Owners of this robot vacuum change the battery themselves with a screwdriver, from below, and the cover of the bay must not catch on sills that the underside slides over. Measured from the bay's centre and the underside, the chassis has a recess 2.2 mm deep and 92.4 x 70.4 with corners of 12.2, plus a lobe 12.4 wide round each of two screw posts at (60, 4.5) and (-52, 9.5); the posts end 4.4 up, in pockets 9.8 across, and take 2.6 x 8 screws with heads 5 across and 2.2 high. The cover carries a pack of 150 g, 72 x 57 x 19, which a foam pad presses down with about 1.5 N; 50,000 a year.

Pack and pad together load the cover with only 3 N, so a plain ABS plate will do. It is 2.2 mm thick, which fills the recess and leaves the underside flush. It has 0.2 mm of play all round, so it drops in without a tool.

The screws decide the rest. Their heads are 2.2 mm high, as much as the plate is thick, so a counterbore in the plate alone would leave nothing under them. At each screw a boss 9.4 mm across therefore rises to 4.4 and stands on the post. The head sinks into a counterbore 2.6 deep, 0.4 below the surface, and clamps 1.8 mm of plastic.

The posts aren't placed symmetrically, so the cover fits only one way round.

It is moulded. Its edge has to fit the recess, so the sprue stands on the face toward the floor. Cut off, it leaves a scar up to about 0.5 mm high, which on a flat face would stand proud of the underside and could catch on a sill. The sprue therefore stands at the bay's centre in a dimple 8 mm across and 0.8 deep. This keeps the scar about 0.3 below the surface and leaves 1.4 mm of plate there.

The part in CadQuery (millimetres):

```python
"""Battery cover. x and y run from the robot's centre, so the bay's centre lies at (0, BAY_Y); z runs up from the underside.
FLOOR and HATCH_EAR are heights above the ground."""

import cadquery as cq

DRAFT = 1
CLEAR = 2.9
FLOOR = 10
BAY_Y = 60.5
HATCH_W, HATCH_L, HATCH_T, HATCH_SCREWS, HATCH_EAR = 92, 70, 2.2, [(60, 65), (-52, 70)], 14.4


def post(d, points, z0, z1, slope=0):
    """Round bosses or holes, d across at z0."""
    return cq.Workplane("XY", origin=(0, 0, z0)).pushPoints(points).circle(d / 2).extrude(z1 - z0, taper=slope)


def make_battery_cover():
    cover = (
        cq.Workplane("XY", origin=(0, BAY_Y, 0))
        .box(HATCH_W, HATCH_L, HATCH_T, centered=(True, True, False))
        .edges("|Z")
        .fillet(12)
    )
    for x, y in HATCH_SCREWS:
        ear = cq.Workplane("XY").center(0.75 * x, y).slot2D(abs(x) / 2 + 12, 12).extrude(HATCH_T)
        cover = cover.union(ear)
    return (
        cover.union(post(9.4, HATCH_SCREWS, 1, HATCH_EAR - FLOOR, DRAFT))
        .cut(post(5.8, HATCH_SCREWS, 0, 2.6, DRAFT))
        .cut(post(CLEAR, HATCH_SCREWS, 0, 5))
        .cut(post(8, [(0, BAY_Y)], 0, 0.8, DRAFT))  # the dimple sinks the sprue's scar
    )


result = make_battery_cover()
```
